- Top of a floor stand that carries a robot arm of about 250 kg. 400 a year.
- Datum: the arm's upright axis, x forward, on the top face.
- The arm's foot covers x -371 to 277 and y ±242. Three M16 screws hold it, at (245, 0) and (-260, ±205), and reach 20 mm below the top face.
- Two 16 mm locating pins stand at (-85, ±215).
- Below is a welded frame of 60 mm square steel tube, 780 x 780 mm outside, centred at x = -70. It supports the top only along its edges, and the top is joined to it for good.
- An emergency stop tips the foot with an estimated 4,000 N m, in any direction.
- Cables leave at the rear of the foot. Workshop air with oil mist.

The frame is welded steel, so the top is S235 plate, laser-cut and welded on. It is 800 x 800 mm and centred 70 mm behind the arm's axis, which overlaps the tubes by 10 mm all round for a fillet weld and leaves 99 mm behind the foot for the cables.

Thickness is 20 mm. The tipping moment splits to both sides, so 2,000 N m bends a section of 800 x 20² / 6 = 53,300 mm³ to 38 MPa on average across the width, and more near the screws. The same 20 mm gives the M16 screws full threads in the plate itself, with no nuts to hold from below. Tipped sideways, the worst screw takes about 7 kN.

The two pin holes are 16 mm and go right through, so they can be reamed from either side. The outer edges are chamfered by 0.5 mm for handling and paint.

The part in FreeCAD (millimetres):

```python
"""Pedestal top."""

import FreeCAD as App
import Part
from FreeCAD import Vector

EDGE = 0.5
BASE_BOLT = 16

PEDESTAL_SIDE = 800
PEDESTAL_PLATE = 20
PEDESTAL_BACK = 70
BASE_BOLTS = [(245, 0), (-260, 205), (-260, -205)]
GUIDE_PINS = [(-85, 215), (-85, -215)]
GUIDE_PIN = (16, 40)


def bore(body, points, d, start, end):
    low = min(start, end)
    return body.cut([Part.makeCylinder(d / 2, abs(end - start), Vector(x, y, low)) for x, y in points])


def pedestal_top_blank():
    corner = Vector(-PEDESTAL_BACK - PEDESTAL_SIDE / 2, -PEDESTAL_SIDE / 2, -PEDESTAL_PLATE)
    body = Part.makeBox(PEDESTAL_SIDE, PEDESTAL_SIDE, PEDESTAL_PLATE, corner)
    upright = [e for e in body.Edges if e.BoundBox.ZLength > PEDESTAL_PLATE / 2]
    return body.makeFillet(5, upright)


plate = pedestal_top_blank()
plate = plate.makeChamfer(EDGE, [e for e in plate.Edges if e.BoundBox.ZLength < PEDESTAL_PLATE / 2])
plate = bore(plate, BASE_BOLTS, BASE_BOLT, 0, -PEDESTAL_PLATE)
plate = bore(plate, GUIDE_PINS, GUIDE_PIN[0], 0, -PEDESTAL_PLATE)

result = plate
Part.show(result)
```
